The crawler's motor projects from its mount at the rear and needs a watertight cover that comes off for service. Datum: the mount's shoulder, 73 mm in diameter; distances run aft, in mm.

From the shoulder the mount has a spigot 69.94 in diameter with an O-ring groove centred at 4, 66.8 at its floor, for 2 mm cord. An M68 × 1.5 thread follows from 11 to 21. The motor is 54 in diameter and ends at 72. A circuit board, 50 in diameter, and its screws reach 85, with wires behind the screws. The cover may reach 150 at most.

It must keep out 1 bar of water. The crawler is hauled home tail first, so this cover meets every pipe joint and ledge. Motor and cover share an earth through the shoulder. Annual quantity: 300.

Being hauled home tail first settles the outside: the last 34 mm taper from 76 to 58 mm, with a 4 mm radius at the end, so the can climbs ledges rather than catching on them. It is 103 mm long, which leaves 13 mm behind the board's screws for wires.

I turn it from 6061-T6 and anodise it, leaving the mouth's face bare for the earth. The wall is 4.8 mm over the motor and the end 5 mm, thick for knocks; 1 bar alone bends the end to only about 3 MPa.

One thread closes it, so there are no small screws to lose. The 70 mm sealing bore comes first and the smaller M68 thread behind it, so the can's thread never drags over the O-ring. The bore squeezes the cord by 20%, and a lead-in at the mouth guides it. Water pressure pushes the can further on to its shoulder.

The model, in CadQuery:

```python
"""Motor can."""

import cadquery as cq

CAN_D, CAN_L, CAN_STRAIGHT, CAN_TIP, CAN_R, CAN_END_T = 76, 103, 69, 58, 4, 5
CAN_SEAT = 70
CAN_SEAT_L = 9
CAN_THREAD = 68
CAN_THREAD_L = 14
CAN_INNER_TIP = 52

core, thread_end = CAN_THREAD - 1.6, CAN_SEAT_L + CAN_THREAD_L
section = [(d / 2, z) for d, z in [
    (CAN_SEAT + 1, 0), (CAN_D - 2, 0), (CAN_D, 1), (CAN_D, CAN_STRAIGHT), (CAN_TIP, CAN_L), (0, CAN_L), (0, CAN_L - CAN_END_T), (CAN_INNER_TIP, CAN_L - CAN_END_T),
    (core, CAN_STRAIGHT), (core, thread_end), (CAN_THREAD, thread_end), (CAN_THREAD, CAN_SEAT_L), (CAN_SEAT, CAN_SEAT_L), (CAN_SEAT, 1.2)]]

can = (
    cq.Workplane("XZ")
    .polyline(section)
    .close()
    .revolve(360, (0, 0, 0), (0, 1, 0))
    .faces(">Z")
    .edges("%CIRCLE")
    .fillet(CAN_R)
)

result = can
```
